Each jaw of a gripper carries a small target that trips an inductive switch below it. The fitter sets where it trips.

- The target sits in a channel in the jaw's underside: 12.5 wide, 7 high, 16.5 long, open at the outer end.
- It must be adjustable over 9.5 along the channel.
- An M2.5 x 16 cap screw runs into a thread in the channel's end wall, 2.6 to one side of the middle and 3.5 above the underside. The wall's thread is 4.5 long and opens into a pocket 8.5 long, so the screw has 13 to run in.
- An M3 x 12 set screw can bear on the same wall, 2.6 to the other side at the same height.
- The switch is 8 across, with its face 0.8 below the jaw's underside.
- The target must stay put under the jaw's shocks. 1,800 a year, in dry air.

An inductive switch sees steel best, so the target is a free-cutting steel block, milled from flat bar, tapped and zinc plated.

Its length follows from the adjustment: 16.5 − 9.5 = 7. It is 12.3 wide and 6.5 high, which leaves 0.1 at each side and about 0.25 above and below, so the switch looks across a gap of about 1.

The two screws lock each other. The M2.5 screw passes through a hole of 2.9 and pulls the block inward; the M3 set screw runs in the block's own thread and pushes against the wall. The M2.5 head sinks 2.7 deep. At the outermost setting that screw still has 16 − 4.3 − 9.5 = 2.2 in the wall, nearly five threads.

The model, in FreeCAD:

```python
"""Switch cam, standing on its inner end: x across the channel, y up the jaw, z outward along the channel.
The origin is the middle of the inner end, 3.5 above the jaw's underside."""

import FreeCAD as App
import Part
from FreeCAD import Vector

M3 = (3, 0.5, 2.5)
CAM_L = 7
CAM_W = 12.3
CAM_H = 6.5
CAM_CORNER = 2.5
CAM_SCREW_T = 2.6
SPINDLE_HOLE_D = 2.9
SPINDLE_SINK_D, SPINDLE_SINK = 4.8, 2.7

cam = Part.makeBox(CAM_W, CAM_H, CAM_L, Vector(-CAM_W / 2, -CAM_H / 2, 0))
cam = cam.makeFillet(CAM_CORNER, [e for e in cam.Edges if e.BoundBox.ZLength > CAM_L / 2])

spindle_hole = Part.makeCylinder(SPINDLE_HOLE_D / 2, CAM_L + 2, Vector(CAM_SCREW_T, 0, -1))
spindle_sink = Part.makeCylinder(SPINDLE_SINK_D / 2, SPINDLE_SINK + 1, Vector(CAM_SCREW_T, 0, CAM_L - SPINDLE_SINK))
screw_hole = Part.makeCylinder(M3[0] / 2, CAM_L + 2, Vector(-CAM_SCREW_T, 0, -1))
cam = cam.cut(spindle_hole).cut(spindle_sink).cut(screw_hole)

result = cam
Part.show(result)
```
